- Joins a showcase post and a door's lower pivot to the end of a steel tube in a robot's frame. One per side, left and right mirrored.
- Datum: the tube's outer front corner; x outward, y rearward. The tube is 30 square with a 2 mm wall, its long edges rounded to 3, and fills x -30 to 0 from y 0 rearward. Both stand on a 2 mm steel sheet, which has a 9 mm hole under the door's pin for the end of its stud.
- Post: covers x 1 to 67, y 0 to 27. M6 screws come up from below at (7, 6) and (54.8, 6).
- Door pivot: a pin with an M6 stud, 7 long, at (51.5, 43). It carries 21 N.
- A push of 150 N at the roof puts 15 Nm, sideways, into each post's foot.
- A cover's inside passes (66.8, -4), (46, -12) and (12.5, -45.8). The door's glass hangs low from y 83 on.
- 400 a year, welded and coated with the frame.

The post stands beside the tube, so the foot is a cantilever and its thickness matters. 15 Nm over screws 47.8 apart is 314 N at each, one up and one down, 54.8 and 7 from the tube. Along the 54 mm beside the tube, a 6 mm plate sees 314 x (54.8 - 7) / (54 x 6² / 6) = 46 MPa. At 3 mm it would be 185 MPa, four fifths of the yield of S235.

So it is a laser-cut plate of 6 mm S235, shaped as an angle that wraps the tube's corner. It can be welded along the tube's side and across its end, which holds it against twist in both directions. The post stands only 1 mm off the tube, so a bead on top of the plate would keep it from seating: on top, weld only behind the post, from y 30 to 54. Weld the whole side from below, into the groove at the tube's rounded edge. The tube's end is cut square and leaves no groove, so bevel its lower edge by 1.5 mm first, and weld that from below too. Grind both seams flush before the plate goes on the sheet. Its front edge slopes to stay inside the cover.

The post's screws have 6.6 holes. The door pin is screwed into an M6 thread in the plate itself, with 8 mm of metal between the thread and the rear edge. The plate is flat and plain on both faces, so turned over it serves the other side.

The model, in CadQuery:

```python
"""Front post foot, drawn for the right side. The tube's outer front corner lies at x 215, y -268; z 0 is the middle of the plate."""

import cadquery as cq

CLEAR = {3: 3.4, 4: 4.5, 5: 5.5, 6: 6.6, 8: 9}  # clearance holes
SKIN = 1.2
FRAME_X = 200
BEAM = 30
BEAM_END = 268
FOOT_T = 6
PIVOT_EAR = 11
SHOULDER_X = 283
POST_FRONT = -268
POST_IN = 216
POST_OUT = SHOULDER_X - SKIN
PORT_BOSS = 12
FRONT_PORTS = [(POST_IN + PORT_BOSS / 2, POST_FRONT + PORT_BOSS / 2), (POST_OUT - PORT_BOSS, POST_FRONT + PORT_BOSS / 2)]
DOOR_X = 266.5
SEAM_Y = 15
LEAF_REACH = 240

BEAM_IN, BEAM_OUT = FRAME_X - BEAM / 2, FRAME_X + BEAM / 2
FRONT_PIVOT_Y = SEAM_Y - LEAF_REACH


def post_foot(points, screws, pin):
    """A plate welded round a beam's end, so that post and door stand stiff. It is turned over for the left side."""
    return (
        cq.Workplane("XY")
        .polyline(points)
        .close()
        .extrude(FOOT_T / 2, both=True)
        .edges("|Z and <Y")
        .fillet(3)
        .edges("|Z and >X")
        .edges("<Y")
        .fillet(3)
        .edges("|Z and >X and >Y")
        .fillet(6)
        .faces(">Z")
        .workplane(origin=(0, 0, 0))
        .pushPoints(screws)
        .hole(CLEAR[6])
        .pushPoints(pin)
        .hole(6)
    )


ear = FRONT_PIVOT_Y + PIVOT_EAR

result = post_foot(
    [(BEAM_IN, -BEAM_END), (BEAM_IN, -288), (240, -288), (POST_OUT - 1, -269), (POST_OUT - 1, ear), (BEAM_OUT, ear), (BEAM_OUT, -BEAM_END)],
    FRONT_PORTS,
    [(DOOR_X, FRONT_PIVOT_Y)],
)
```
